Lower half of a toy quadcopter's body, 100,000 a year; it carries the insides and four arms. Origin: centre at floor level, x left, y aft, z up, mm.

- Upper half: meets at z 15.5 on a 42 x 56 ellipse; 0.9 pilots for 1.2 x 4 screws at (±7,-23.2), (±12.5,19).
- Arm necks: 4.8 wide, 4.6 high, 3.6 long, with a flange 6.5 across and 1 thick inboard; from radius 24 on the diagonals, z 13.16, falling outward 19°.
- Recorder board: underside z 9; screws reach z 6.6 at (-7,-6.8), (0,16). Microphone (-5.5,-12), lamp (-8.5,10.5).
- Battery holder: rests at (±11.4,±13.6), z 10.9.
- Camera: 5.6 barrel, lens (0,-24.5,9.7), 20° down.
- Card: 11 wide, y 1.5, top z 8.6, ends x 11.
- Switch lever: right flank, z 11.65, sweeps y ±2.
- Tail door: behind y 22.3; 1.6 pin at (11.8,22.2), z 10.9-12.5; shelf underside z 9.7, x -4.1; finger tab x -15.3 to -11.8, z 14-17.

Landing: 10 N up, 28 outside a neck.

A dozen neighbours need seats in one light tray, so I mould it in ABS with a 1 mm wall. It is widest at the seam and 13 mm deep, so the cavity leaves downward; only the card's slot and the switch's need slides. The arms' collars have shoulders with a 1.6 mm corner, which starts just above the seam. A softer one of 2.8 mm would turn in from z 14.4, by 0.2 mm at the seam, and catch in the cavity. I ask the upper half's designer for the same 1.6 mm, so that the collars' outlines meet.

The landing puts 10 x 28 = 280 N mm into a neck. Each neck drops into a notch 4.72 mm wide at its floor, 0.08 mm under the neck, so an arm stays put while the body is open. Its flange hooks behind a thick pad. Plain round screw bosses at (±12.5,19) would stand 0.35 mm in the rear flanges' way down and 0.2 mm in their final place. So each has a flat in front, 0.5 mm deep at the seam and running out at z 13.4. It leans with the flange and clears it by 0.14 mm, and leaves 1 mm round the screw's hole and 0.77 mm beside the head's well.

The closing screws come up wells 2.5 mm wide and bear at z 14.2, which leaves 2.7 mm of thread for the upper half. Board bosses are 2.9 mm across at the top. A forked 1 mm wall takes the camera's barrel. The card ends 2 mm outside the floor of a notch in the flank, where fingers can reach it. A small ledge carries the door's shelf, and four ribs rise 1.3 mm past the seam to locate the upper half.

CAD program (FreeCAD, mm):

```python
"""Lower shell."""

import math

import FreeCAD as App
import Part
from FreeCAD import Vector

WALL = 1
DRAFT = 1
PLAY = 0.1  # each side, where moulded edges slip together
SQUEEZE = 0.04  # each side, where screwed halves clamp an arm
LEAD_IN = 0.3
FAR = 40  # reach of a cut that runs right through
BODY_L, BODY_W = 56, 42
SEAM = 15.5
CROWN, BELLY = 17, 13  # above and below the seam
SHELL_SCREWS = [(7, -23.2), (-7, -23.2), (12.5, 19), (-12.5, 19)]
SHELL_SEAT = SEAM - 1.3
GUIDE_X, GUIDE_Y, GUIDE_RISE = 17.8, 5.6, 1.3  # ribs that locate the upper shell
SCREW_D = 1.2
SCREW_L = 4
PILOT_D, PILOT_DEPTH = 0.9, SCREW_L + 0.5
CLEAR_D, WELL_D, BOSS_D, WELL_BOSS_D = 1.4, 2.5, 2.9, 4.4
FLAT_DEPTH, FLAT_FOOT, FLAT_LEAN = 0.5, 13, 14  # on the rear screws' bosses: depth at the seam, and degrees, as the arms' flanges lean
SLOPE = 19  # of the arms
ARM_ROOT, ARM_Z = 24, 13.16
COLLAR_D, COLLAR_L, COLLAR_CORNER = 8.2, 4, 1.6
TENON_W, TENON_H, TENON_L, FLANGE_T = 4.8, 4.6, 3.6, 1  # square neck in the body
SEAM_W, SEAM_DEPTH = 0.25, 0.1  # of the groove in the right flank
ROTORS = [("front left", -45, 57.5, -1), ("front right", -135, -16.5, 1), ("rear right", 135, 68, -1), ("rear left", 45, -18, 1)]
TAIL_Y = 22.1
DOOR_TOP = 21.4
DOOR_GAP = 0.15
TAIL_TOP = DOOR_TOP + DOOR_GAP
HINGE_X, HINGE_Y = 11.8, 22.2
KNUCKLE_D = 2.2
KNUCKLE_H = 6
EYE_D = 3.6
EYE_BORE = 1.8
EYE_H = 1.5
TAB_H = 3
LUG_AT, LUG_W, LUG_L = (-12.7, 21.2), 1.6, 2  # the tab shuts against it
KEEPER_X = -4.8
KEEPER_T = 1.2
SHELF_TIP = 19.9
LEDGE_Z = 9.65
CAMERA_Y, CAMERA_Z, CAMERA_TILT = -24.5, 9.7, 20
BARREL_D = 5.6
BARREL_L = 3.6
CHIN_W, CHIN_Y, CHIN_TOP = 7.4, -23.4, 13.4
CARD_NOTCH_X, CARD_NOTCH_L, CARD_Y = 9, 15, 1.5
CARD_SLOT_W, CARD_SLOT_H = 12, 1.5
MIC_AT, GLOW_AT, PINHOLE_D = (-5.5, -12), (-8.5, 10.5), 1.3
FLANK_SEAM_X, FLANK_SEAM_TOP = -16, 11  # a fine seam under the switch, from collar to collar
SWITCH_X = -15.35
SWITCH_W = 3.7
SWITCH_H = 3.5
LEVER_W = 2
LEVER_T = 1.5
LEVER_TRAVEL = 2
BOARD_T = 0.8
RECORDER_Z = 9
RECORDER_SCREWS = [(-7, -6.8), (0, 16)]
HOLDER_Z = 10.9
HOLDER_FOOT = (11.4, 13.6)
HOLDER_FOOT_D = 2
RECORDER_TOP = RECORDER_Z + BOARD_T
HOLDER_SEAT = RECORDER_Z + SCREW_L - 2 * SCREW_D  # leaves two diameters of thread in the boss
CORNERS = [App.Placement(Vector(0, 0, 0), App.Rotation(Vector(0, 0, 1), way)) for _, way, _, _ in ROTORS]
ARM_AT = App.Placement(Vector(ARM_ROOT, 0, ARM_Z), App.Rotation(Vector(0, 1, 0), SLOPE))
ARMS = [corner * ARM_AT for corner in CORNERS]
CAMERA_AT = App.Placement(Vector(0, CAMERA_Y, CAMERA_Z), App.Rotation(Vector(1, 0, 0), CAMERA_TILT - 90))
HINGE = (HINGE_X, HINGE_Y)
SIDES = [(1 if abs(way) < 90 else -1, 1 if way > 0 else -1) for _, way, _, _ in ROTORS]


def placed(shape, at):
    return shape.transformed(at.toMatrix())


def block(x0, x1, y0, y1, z0, z1):
    return Part.makeBox(x1 - x0, y1 - y0, z1 - z0, Vector(x0, y0, z0))


def pin(at, tip, root, d, draft=DRAFT):
    """An upright boss or core pin, d across at the height of its tip and widening toward its root."""
    length = abs(root - tip)
    base, way = Vector(at[0], at[1], tip), Vector(0, 0, root - tip)
    if not draft:
        return Part.makeCylinder(d / 2, length, base, way)
    return Part.makeCone(d / 2, d / 2 + length * math.tan(math.radians(draft)), length, base, way)


def rib(at, tip, root, x, y, draft=DRAFT):
    """The same with a rectangular section, x by y at its tip."""
    grow = 2 * abs(root - tip) * math.tan(math.radians(draft))
    sections = []
    for z, more in ((tip, 0), (root, grow)):
        dx, dy = (x + more) / 2, (y + more) / 2
        corners = [(-dx, -dy), (dx, -dy), (dx, dy), (-dx, dy), (-dx, -dy)]
        sections.append(Part.makePolygon([Vector(at[0] + cx, at[1] + cy, z) for cx, cy in corners]))
    return Part.makeLoft(sections, True, True)


def slot(y, length, d):
    """A slot along y, d wide, from the centre of its first end."""
    r, end = d / 2, y + length
    outline = [
        Part.LineSegment(Vector(r, y, 0), Vector(r, end, 0)),
        Part.Arc(Vector(r, end, 0), Vector(0, end + r, 0), Vector(-r, end, 0)),
        Part.LineSegment(Vector(-r, end, 0), Vector(-r, y, 0)),
        Part.Arc(Vector(-r, y, 0), Vector(0, y - r, 0), Vector(r, y, 0)),
    ]
    return Part.Face(Part.Wire([piece.toShape() for piece in outline]))


def egg(side, grow=0):
    """The body's half above (1) or below (-1) the seam, grown outward."""
    half = Part.makeSphere(1, Vector(0, 0, 0), Vector(0, 0, side), 0, 90, 360)
    half.rotate(Vector(0, 0, 0), Vector(0, 0, 1), 90)
    height = (CROWN if side > 0 else BELLY) + grow
    stretch = App.Matrix(BODY_W / 2 + grow, 0, 0, 0, 0, BODY_L / 2 + grow, 0, 0, 0, 0, height, SEAM, 0, 0, 0, 1)
    flat, dome = sorted(half.transformGeometry(stretch).Faces, key=lambda face: face.Area)
    rim = flat.Edges[0].Curve.toShape()
    return Part.Solid(Part.Shell([dome, Part.Face(Part.Wire([rim]))]))


def collars(side):
    """The four collars' parts on one side of the seam."""
    r = COLLAR_D / 2
    k = r - COLLAR_CORNER
    m = k + COLLAR_CORNER * math.sqrt(0.5)
    outline = [  # fuller above the axis, so that the lower shell draws
        Part.Arc(Vector(0, -r, 0), Vector(0, 0, -r), Vector(0, r, 0)),
        Part.LineSegment(Vector(0, r, 0), Vector(0, r, k)),
        Part.Arc(Vector(0, r, k), Vector(0, m, m), Vector(0, k, r)),
        Part.LineSegment(Vector(0, k, r), Vector(0, -k, r)),
        Part.Arc(Vector(0, -k, r), Vector(0, -m, m), Vector(0, -r, k)),
        Part.LineSegment(Vector(0, -r, k), Vector(0, -r, 0)),
    ]
    collar = Part.Face(Part.Wire([piece.toShape() for piece in outline])).extrude(Vector(-COLLAR_L, 0, 0))
    collar = collar.makeFillet(0.4, [e for e in collar.Edges if e.CenterOfMass.x > -0.01])
    room = block(-FAR, FAR, -FAR, FAR, min(SEAM, SEAM + side * FAR), max(SEAM, SEAM + side * FAR))
    return [placed(collar, arm).common(room) for arm in ARMS]


def tail_opening(side):
    """The room of the door, with draft away from the seam."""
    top = TAIL_TOP if side > 0 else SEAM - BELLY
    corners = [(TAIL_Y, SEAM), (TAIL_Y + abs(top - SEAM) * math.tan(math.radians(DRAFT)), top), (FAR, top), (FAR, SEAM), (TAIL_Y, SEAM)]
    return Part.Face(Part.makePolygon([Vector(-FAR / 2, y, z) for y, z in corners])).extrude(Vector(FAR, 0, 0))


def eye_face(side):
    return SEAM + side * (KNUCKLE_H / 2 + DOOR_GAP)


def eye(side, length=EYE_H):
    """The boss of a shell that takes one of the door's pins."""
    return pin(HINGE, eye_face(side), eye_face(side) + side * length, EYE_D)


def eye_bore(side):
    """The hole for a pin, its lead-in, and the knuckle's room."""
    face = eye_face(side)
    return [pin(HINGE, face + side * EYE_H, face, EYE_BORE, 0), pin(HINGE, face + side * LEAD_IN, face, EYE_BORE, 30), knuckle_room(side)]


def knuckle_room(side):
    """From an eye to the seam; flat in front, where it leaves the screw's boss its wall."""
    behind = rib((HINGE_X, HINGE_Y - KNUCKLE_D / 2 - DOOR_GAP + EYE_D), eye_face(side), SEAM - side, 2 * EYE_D, 2 * EYE_D, 0.6)
    return pin(HINGE, eye_face(side), SEAM - side, EYE_D + PLAY).common(behind)


def lug(side):
    return rib(LUG_AT, SEAM + side * TAB_H / 2, SEAM, LUG_W, LUG_L)


def pilot(at, seat, way):
    """The hole for a screw whose head bears at this height."""
    return pin(at, seat + way * PILOT_DEPTH, seat, PILOT_D, 0.5)


def camera_front(depth):
    """All that lies in front of a plane across the camera's axis."""
    return placed(block(-FAR, FAR, -FAR, FAR, depth - FAR, depth), CAMERA_AT)


def chin_window():
    """The opening under the nose, in front of the camera's wall."""
    window = slot(CHIN_Y, FAR / 4, CHIN_W).extrude(Vector(0, 0, CHIN_TOP + 0.5))
    return window.common(camera_front(BARREL_L - WALL))


def card_notch(grow=0):
    return rib((CARD_NOTCH_X + FAR / 4, CARD_Y), RECORDER_Z + grow, 0, FAR / 2 + 2 * grow, CARD_NOTCH_L + 2 * grow, 2)


def card_slot(reach=FAR / 4):
    return block(CARD_NOTCH_X - WALL - 0.5, CARD_NOTCH_X + reach, CARD_Y - CARD_SLOT_W / 2, CARD_Y + CARD_SLOT_W / 2, RECORDER_Z - CARD_SLOT_H, RECORDER_Z)


def switch_slot():
    half, z = (LEVER_W + LEVER_TRAVEL + 1) / 2, RECORDER_TOP + SWITCH_W / 2
    return block(-FAR, SWITCH_X - SWITCH_H / 2 - 0.6, -half, half, z - LEVER_T / 2 - 0.5, z + LEVER_T / 2 + 0.5)


def arm_bed():
    """The lower shell's notch for an arm's neck. It grips the neck's sides, so that the arm stays in it while the body is open."""
    return rib((-TENON_L / 2, 0), SQUEEZE - TENON_H / 2, TENON_H, TENON_L + 2 * FLANGE_T, TENON_W - 2 * SQUEEZE, 0.6)


def bed_mouth():
    return rib((ARM_ROOT - 1, 0), SEAM - 2 * LEAD_IN, SEAM + LEAD_IN, TENON_L + FLANGE_T, TENON_W - 2 * SQUEEZE, 30)


def make_lower_shell():
    pad = rib((0, 0), TENON_H, -10, 4 * TENON_L, TENON_W + PLAY + 2 * WALL)
    pad = pad.common(block(PLAY - TENON_L, FAR, -FAR, FAR, -FAR, FAR))  # the arm's flange hooks behind it

    groove = rib((FLANK_SEAM_X, 0), FLANK_SEAM_TOP, 0, SEAM_W, BODY_L / 2).cut(egg(-1, -SEAM_DEPTH))
    shell = egg(-1).cut(groove)
    shell = shell.fuse([*collars(-1), lug(-1)]).removeSplitter()

    # the hollow, less what stands in it
    hollow = egg(-1, -WALL)
    hollow = hollow.cut([pin(at, SEAM, 0, WELL_BOSS_D, 0.5) for at in SHELL_SCREWS])
    # flats that let the rear arms' flanges pass; before the pads, which stay whole
    hollow = hollow.fuse([rib((x, y - WELL_BOSS_D + FLAT_DEPTH), SEAM, FLAT_FOOT, WELL_BOSS_D, WELL_BOSS_D, -FLAT_LEAN) for x, y in SHELL_SCREWS if y > 0]).removeSplitter()
    hollow = hollow.cut([placed(pad, arm) for arm in ARMS])
    hollow = hollow.cut([pin(at, RECORDER_Z, 0, BOSS_D) for at in RECORDER_SCREWS])
    hollow = hollow.cut([pin((sx * HOLDER_FOOT[0], sy * HOLDER_FOOT[1]), HOLDER_Z, 0, HOLDER_FOOT_D) for sx, sy in SIDES])
    hollow = hollow.cut(eye(-1, BELLY))
    hollow = hollow.cut(card_notch(WALL))
    hollow = hollow.cut(rib((KEEPER_X, TAIL_Y), LEDGE_Z, 0, KEEPER_T, 2 * (TAIL_Y - SHELF_TIP)))  # the door's ledge
    hollow = hollow.cut([rib((x * (GUIDE_X + 2), y * GUIDE_Y), SEAM, RECORDER_TOP, 4, WALL) for x in (1, -1) for y in (1, -1)])
    # the camera's wall and its cheeks
    hollow = hollow.cut(rib((0, CHIN_Y), CHIN_TOP, 0, CHIN_W + 2 * WALL, FAR / 4).common(camera_front(BARREL_L)))
    shell = shell.cut(hollow)

    # the guides' tips, with their lead-in
    tip = [(GUIDE_X, SEAM), (GUIDE_X + 1.5, SEAM), (GUIDE_X + 1.5, SEAM + GUIDE_RISE / 3), (GUIDE_X + 0.9, SEAM + GUIDE_RISE), (GUIDE_X, SEAM + GUIDE_RISE), (GUIDE_X, SEAM)]
    tips = []
    for sx in (1, -1):
        for sy in (1, -1):
            outline = Part.makePolygon([Vector(sx * x, sy * GUIDE_Y - WALL / 2, z) for x, z in tip])
            tips.append(Part.Face(outline).extrude(Vector(0, WALL, 0)))
    shell = shell.fuse(tips).removeSplitter()

    shell = shell.cut(tail_opening(-1))
    shell = shell.fuse(eye(-1)).removeSplitter()
    shell = shell.cut(eye_bore(-1))
    shell = shell.cut([*[placed(arm_bed(), arm) for arm in ARMS], *[placed(bed_mouth(), corner) for corner in CORNERS]])
    shell = shell.cut(chin_window())

    # fork for the lens barrel
    fork = slot(-BARREL_D, BARREL_D, BARREL_D + 2 * PLAY).extrude(Vector(0, 0, WALL + 0.4))
    fork.translate(Vector(0, 0, BARREL_L - WALL - 0.2))
    shell = shell.cut(placed(fork, CAMERA_AT))

    shell = shell.cut(card_notch())
    shell = shell.cut([card_slot(), switch_slot()])
    shell = shell.cut([pin(at, RECORDER_Z, 0, PINHOLE_D, 0) for at in (MIC_AT, GLOW_AT)])
    shell = shell.cut([pin(at, SHELL_SEAT, 0, WELL_D) for at in SHELL_SCREWS])
    shell = shell.cut([pin(at, SHELL_SEAT, SEAM, CLEAR_D, 0) for at in SHELL_SCREWS])
    shell = shell.cut([pilot(at, HOLDER_SEAT, -1) for at in RECORDER_SCREWS])
    return shell.removeSplitter()


result = make_lower_shell()
Part.show(result)
```
